The rider sets sag on this shock by moving the spring's upper end, and your part does the moving.

It runs on the damper tube's M50×1.5 outside thread. Below it sits a coil spring with a 56 mm bore, 12 mm wire and a flat ground end, which it must also keep central. Spring force is 0.1 kN at the softest setting and up to 8.4 kN when the suspension bottoms. The working range is 17 mm along the thread.

The rider turns it in place with a 6 mm pin, reaching in from whichever side the frame leaves open. Once set it must stay put under vibration, yet release without harming the tube's thread. Everything has to stay within a 90 mm cylinder. Spray, grit and salt reach it. 10,000 a year.

Fine steps and a firm hold point to a threaded ring: 1.5 mm of preload per turn. It is 6061-T6 aluminium, turned, milled, drilled and anodised.

The flange is 75.5 mm across and 8 mm high. Under it a 55 mm spigot, 6 mm long, centres the spring with 1 mm to spare for coiling tolerance and paint. The thread runs through both, 14 mm in all, so 8.4 kN shears it at only about 8 MPa.

Eight 6.2 mm holes in the rim, 10 mm deep, put one within reach every 45 degrees. They stop 2.75 mm short of the thread. At 6 mm they would give the 6 mm pin no play, and anodising and grit take up more. The extra 0.2 mm makes room for both, and leaves 0.9 mm of flange above and below. Between them are eight notches with floors at 69 mm diameter. One notch has a tapped M5 hole for a set screw with a nylon tip, which grips the tube's thread without marking it. The screw is 8 mm long in 9.5 mm of metal, so it stays below the notch floor.

The model, in CadQuery:

```python
"""Preload collar."""

import math

import cadquery as cq

BREAK = 0.3
SPRING_BORE = 56
CENTRING_D = SPRING_BORE - 1  # room for the coiling tolerance and the powder coat
COLLAR_D = 75.5
COLLAR_H = 8
COLLAR_SPIGOT = 6
NOTCHES, NOTCH_FLOOR_D, NOTCH_R, NOTCH_ARC = 8, 69, 4, 16
TOOL_HOLE_D = 6.2  # play for a 6 mm pin, after anodising and with some grit
TOOL_HOLE_DEPTH = 10
LOCK_D = 5
BODY_THREAD = 50


def arc_slot(r, width, arc):
    """A round-ended slot along an arc about the origin, centred on +x."""
    a = math.radians(arc / 2)
    c, s = math.cos(a), math.sin(a)
    w = width / 2
    inner, outer = r - w, r + w
    tip_x, tip_y = r * c - w * s, r * s + w * c
    return (
        cq.Workplane("XY")
        .moveTo(inner * c, -inner * s)
        .threePointArc((inner, 0), (inner * c, inner * s))
        .threePointArc((tip_x, tip_y), (outer * c, outer * s))
        .threePointArc((outer, 0), (outer * c, -outer * s))
        .threePointArc((tip_x, -tip_y), (inner * c, -inner * s))
        .close()
    )


def radial_hole(d, depth):
    """A drill going inward from the rim on +x, at mid-height of the flange."""
    return cq.Workplane("YZ", origin=(COLLAR_D / 2, 0, COLLAR_H / 2)).circle(d / 2).extrude(-depth)


spigot = (
    cq.Workplane("XY")
    .circle(CENTRING_D / 2)
    .extrude(-COLLAR_SPIGOT)
    .faces("<Z")
    .edges()
    .chamfer(BREAK)
)
collar = (
    cq.Workplane("XY")
    .circle(COLLAR_D / 2)
    .extrude(COLLAR_H)
    .edges("%CIRCLE")
    .chamfer(BREAK)
    .union(spigot)
    .faces(">Z")
    .workplane()
    .hole(BODY_THREAD)
)

notch = arc_slot(NOTCH_FLOOR_D / 2 + NOTCH_R, 2 * NOTCH_R, NOTCH_ARC).extrude(COLLAR_H)
tool_hole = radial_hole(TOOL_HOLE_D, TOOL_HOLE_DEPTH)
for k in range(NOTCHES):
    collar = collar.cut(notch.rotate((0, 0, 0), (0, 0, 1), k * 360 / NOTCHES))
    collar = collar.cut(tool_hole.rotate((0, 0, 0), (0, 0, 1), (k + 0.5) * 360 / NOTCHES))

collar = collar.cut(radial_hole(LOCK_D, COLLAR_D / 4))

result = collar
```
